A robot's lifting deck needs a smooth edge that keeps hands out of its works. This piece covers its front left quarter and, turned half round, its rear right: 80 a year. From the deck's middle and the roller tops, the deck's pan reaches 214 sideways and 285 forward, its top 6 down. Its floor, 3 thick with its top 76 down, runs on as a lip: to 305 forward as far as 155 sideways, and to 327 within 34 of the centre line. M4 threads wait at 45 and 135 sideways, 297 forward and 76 down; a screw comes out through the pan's side at 150 forward, 16 down. A 16 mm stop bolt rises on the centre line at 311. Crate guides move out to 227 sideways, on fingers 22 wide that cross the pan's side at the deck's middle. The frame's posts stand from 246 outward and end 168 behind the middle, and at most 136 ahead of it where the deck passes. A lift arm passes outward within 34 of the middle, up to 106 above the rollers. Soft safety strips, 12 to 14 wide, stick on wherever the deck can close on something. Expect knocks and disinfectant, but no crate weight.

Rim, side guard and fixing feet meet here in one hollow shape with undercuts, which a simple mould would not release. At 80 a year it is printed in PETG with 3 mm walls and painted. Where the guard runs out over the ear, a wedge up to 25 thick is solid; it is to be printed with a sparse infill.

The guard stands between 228 and 241 sideways. That clears the guides by 1 and leaves 5 to the post, too little for a finger. Its top is 110 above the rollers, so it hides the lift arm, which runs in a pocket open below. Beyond the post an ear reaches out to 281, its face 27 from the post's wall at the rear and 59 or more in front.

A flange under the rim carries one safety strip; ear and guard top carry the others, with 5 mm holes for their leads. Two feet, 5 thick, take the M4 screws, and 9 mm holes above let a driver through. A tab takes the side screw. Half of a 19 mm hole clears the stop bolt, and the neighbouring quarter has the other half.

The part in FreeCAD (millimetres):

```python
"""Deck surround b.

The origin is on the ground under the deck's middle, with y forward; the roller tops are at z = 695.
The right-hand quarter is built first and then mirrored to the left.
"""

import math
import FreeCAD as App
import Part
from FreeCAD import Vector

SHEET = 3.04
SKIN = 3  # wall of all covers
SEAM = 1  # gap between covers
CLEAR = {3: 3.4, 4: 4.5, 5: 5.5, 6: 6.6, 8: 9}  # ISO 273 medium
PILOT = 3.1  # for 3.9 thread-forming screws
X, Y, Z = Vector(1, 0, 0), Vector(0, 1, 0), Vector(0, 0, 1)
SLIT_Y0 = -33.5
PAN_X = 214
PAN_Y = 285
PAN_Z = 616
PAN_TOP = 689
PAN_FLOOR = PAN_Z + SHEET
ROLLER_PITCH = 75
RIM_Z0, RIM_Z1, RIM_NOSE, RIM_CORNER, EAR, EAR_Y = 614, PAN_TOP + SKIN, 336, (212, 300), (281, 212), 195  # the ears' hard faces stay 25 from the frame's posts and the push buttons on them
EAR_FOOT, EAR_Z, RIM_R = (252, 249), 672, 50  # below this height the ears draw in toward the rim's foot
GUARD_X0, GUARD_X1, GUARD_TOP, GUARD_KNEE, GUARD_FALL = 228, 241, 805, (140, 100), 26  # 5 from the frame's posts, too little for a finger; the top turns down at this y, on this radius, by this angle
GUARD_X = (GUARD_X0 + GUARD_X1) / 2
DECK_EDGE = (12, 16)
RIM_EDGE_END = 120
EDGE_WAY = 5
GUARD_WAY_Y = 100
EAR_EDGE = ((249, 621), (274, 671, 40), (274, 722, 40), (264, 752, 40), (247, 770))  # x, z and bend radius along its middle
EAR_WAY = (EAR_EDGE[0][0] + 3, EAR_Y, EAR_EDGE[0][1] + 10)
GUARD_ROWS = ((660, 279, 208, 272), (715, 281, 204, 254), (760, 274, 194, 228), (792, 260, 172, 196), (810, 246, 135, 150))  # z, outer x, y at the outer and the inner face
RIM_SCREWS, RIM_TAB = ((45, 297), (135, 297)), (2 * ROLLER_PITCH, PAN_TOP - 10)
FINGER_T = 22
GATE_Y = 311
GATE_D = 16
GATE_PLATE = (68, 198, 9.53)
GATE_END = GATE_Y + 16
PAN_LIP = ((155, RIM_SCREWS[0][1] + 8, 5), (46, RIM_SCREWS[0][1] + 8, 3), (GATE_PLATE[0] / 2, GATE_END, 5))  # corners


def outline(*corners):
    """A closed outline through (u, v) or (u, v, corner radius)."""
    points = [Vector(c[0], c[1], 0) for c in corners]
    count = len(points)
    bends = []
    for i, corner in enumerate(corners):
        p = points[i]
        if len(corner) == 2:
            bends.append((p,))
            continue
        radius = corner[2]
        a = (points[i - 1] - p).normalize()
        b = (points[(i + 1) % count] - p).normalize()
        half = a.getAngle(b) / 2
        reach = radius / math.tan(half)
        middle = p + (a + b).normalize() * (radius / math.sin(half) - radius)
        bends.append((p + a * reach, middle, p + b * reach))
    edges = []
    for i, bend in enumerate(bends):
        if len(bend) == 3:
            edges.append(Part.Arc(*bend).toShape())
        edges.append(Part.LineSegment(bend[-1], bends[(i + 1) % count][0]).toShape())
    return Part.Wire(edges)


def prism(wire, axis, start, end):
    """The outline drawn out along X (outline in y, z), Y (x, z) or Z (x, y)."""
    if axis == X:
        turn = App.Rotation(Vector(1, 1, 1), 120)
    elif axis == Y:
        turn = App.Rotation(X, 90)
    else:
        turn = App.Rotation()
    face = Part.Face(wire)
    face.Placement = App.Placement(axis * start, turn)
    return face.extrude(axis * (end - start))


def block(x0, x1, y0, y1, z0, z1):
    return Part.makeBox(x1 - x0, y1 - y0, z1 - z0, Vector(x0, y0, z0))


def drill(shape, d, depth, axis, point):
    """Cuts a hole from the point along axis."""
    return shape.cut(Part.makeCylinder(d / 2, depth, Vector(*point), axis))


def rim_plan(inset, *side):
    """The front of the deck from above: a round nose, a slanted corner, and then these points of its right side."""
    right = [Vector(x, y, 0) for x, y in (RIM_CORNER, *side, (side[-1][0], -80))]
    ends = right + [Vector(-right[-1].x, -80, 0)]
    ways = [(b - a).normalize() for a, b in zip(ends, ends[1:])]
    normals = [Vector(-w.y, w.x, 0) for w in ways]  # outward

    # the corner between the nose and the slanted side
    rise = RIM_NOSE - RIM_CORNER[1]
    nose_r = (RIM_CORNER[0] ** 2 + rise ** 2) / (2 * rise)
    nose_centre = Vector(0, RIM_NOSE - nose_r, 0)
    q = right[0] - normals[0] * RIM_R - nose_centre
    along = q.dot(ways[0])
    t = -along - math.sqrt(along ** 2 - q.dot(q) + (nose_r - RIM_R) ** 2)
    centre = nose_centre + q + ways[0] * t
    bends = [(centre, (centre - nose_centre).normalize(), normals[0], RIM_R)]

    # the corners between straight sides
    for p, n0, n1 in zip(right[1:], normals, normals[1:]):
        radius = RIM_R if n0.cross(n1).z < 0 else -RIM_R  # negative in a hollow corner
        bends.append((p - (n0 + n1) * (radius / (1 + n0.dot(n1))), n0, n1, radius))

    arcs = []
    for centre, n0, n1, radius in bends:
        r = radius - inset
        arcs.append((centre + n0 * r, centre + (n0 + n1).normalize() * r, centre + n1 * r))
    arcs += [tuple(Vector(-p.x, p.y, 0) for p in arc[::-1]) for arc in arcs[::-1]]

    edges = [Part.Arc(arcs[-1][2], Vector(0, RIM_NOSE - inset, 0), arcs[0][0]).toShape()]
    for i, arc in enumerate(arcs):
        edges.append(Part.Arc(*arc).toShape())
        if i + 1 < len(arcs):
            edges.append(Part.LineSegment(arc[2], arcs[i + 1][0]).toShape())
    return Part.Wire(edges)


def rim_edge_plan(inset):
    return rim_plan(inset, EAR_FOOT, (GUARD_X1, EAR_Y))


def rim_body(inset):
    foot = rim_plan(inset, EAR_FOOT).translated(Z * RIM_Z0)
    full = rim_plan(inset, EAR).translated(Z * EAR_Z)
    top = RIM_Z1 - inset
    body = Part.Face(full).extrude(Z * (top - EAR_Z))
    body = body.makeFillet(18 - inset, [e for e in body.Edges if e.BoundBox.ZMin > top - 0.1])
    return body.fuse(Part.makeLoft([foot, full], True, True)).removeSplitter()


def guard_top(end):
    """The top line of a side guard in y and z, from the middle of the deck to y = end."""
    knee, radius = GUARD_KNEE
    return (SEAM / 2, GUARD_TOP), (knee, GUARD_TOP, radius), (end, GUARD_TOP - (end - knee) * math.tan(math.radians(GUARD_FALL)))


def make_deck_surround_a():
    """The quarter at +x, +y: a rolled rim, and a side guard whose ear wraps the upright."""
    rows = [
        outline((GUARD_X0, -10), (x, -10), (x, outer, (x - GUARD_X0) / 2), (GUARD_X0, inner, (x - GUARD_X0) / 8)).translated(Z * z)
        for z, x, outer, inner in GUARD_ROWS
    ]
    guard = Part.makeLoft(rows, True, False, False, 8)
    guard = guard.common(prism(outline(*guard_top(300), (300, EAR_Z + 1), (SEAM / 2, EAR_Z + 1)), X, 0, 300))

    # carries the rim's safety edge, and is notched round the pan
    flange = block(-10, 300, RIM_EDGE_END + SEAM, 400, RIM_Z0 - 1, RIM_Z0 + SKIN)
    flange = flange.cut(prism(rim_edge_plan(DECK_EDGE[0]), Z, 0, 900))
    for x, y in ((PAN_X, PAN_Y), PAN_LIP[0][:2], (PAN_LIP[1][0], GATE_END)):
        flange = flange.cut(block(-10, x + SEAM, 0, y + SEAM, 0, 900))

    surround = rim_body(0).fuse(guard).removeSplitter()
    surround = surround.common(block(SEAM / 2, 300, SEAM / 2, 400, 0, 900))
    surround = surround.cut(block(GUARD_X1, 300, -20, EAR_Y, 0, 900))
    hollow = rim_body(SKIN).cut(block(GUARD_X1 - SKIN, 300, -100, EAR_Y + SKIN, 0, 900)).cut(flange)
    surround = surround.cut(hollow)
    surround = surround.cut(prism(outline((-20, 650), (225, 650), (205, 750), (130, 800), (-20, 800)), X, GUARD_X0 + SKIN, GUARD_X1 - SKIN))
    surround = surround.cut(prism(outline((GUARD_X0 + SKIN, 650), (260, 650), (272, 675), (272, 715), (250, 755), (GUARD_X0 + SKIN, 755)), Y, EAR_Y + SKIN, 204))
    surround = surround.cut(block(GUARD_X0 + SKIN, 300, -20, 3 - SLIT_Y0, 0, GUARD_TOP - SKIN))  # the carriage arm passes here
    surround = surround.cut(block(-10, PAN_X - 5, -20, PAN_Y + 5, 0, RIM_Z1 + 1))
    surround = surround.cut(block(0, GUARD_X0, -20, FINGER_T / 2 + 2, 0, RIM_Z1 + 1))
    tab_limit = rim_body(SKIN / 2)
    for x, y in RIM_SCREWS:
        tab = block(x - 9, x + 9, y - 7, 400, PAN_FLOOR, PAN_FLOOR + 5).common(tab_limit)
        surround = surround.fuse(tab).removeSplitter()
        surround = drill(surround, CLEAR[4], 5, Z, (x, y, PAN_FLOOR))
        surround = drill(surround, 9, 20, -Z, (x, y, RIM_Z1 + 1))
    surround = drill(surround, GATE_D + 3, 20, -Z, (0, GATE_Y, RIM_Z1 + 1))
    y, z = RIM_TAB
    surround = surround.fuse(block(PAN_X, PAN_X + 12, y - 9, y + 9, z - 7, RIM_Z1 - 1)).removeSplitter()
    surround = drill(surround, PILOT, 12, X, (PAN_X, y, z))
    surround = drill(surround, EDGE_WAY, 10, -Z, (GUARD_X, GUARD_WAY_Y, GUARD_TOP))
    surround = drill(surround, EDGE_WAY, SKIN, Y, EAR_WAY)
    return surround.removeSplitter()


part = make_deck_surround_a()

result = part.mirror(Vector(0, 0, 0), X)
Part.show(result)
```
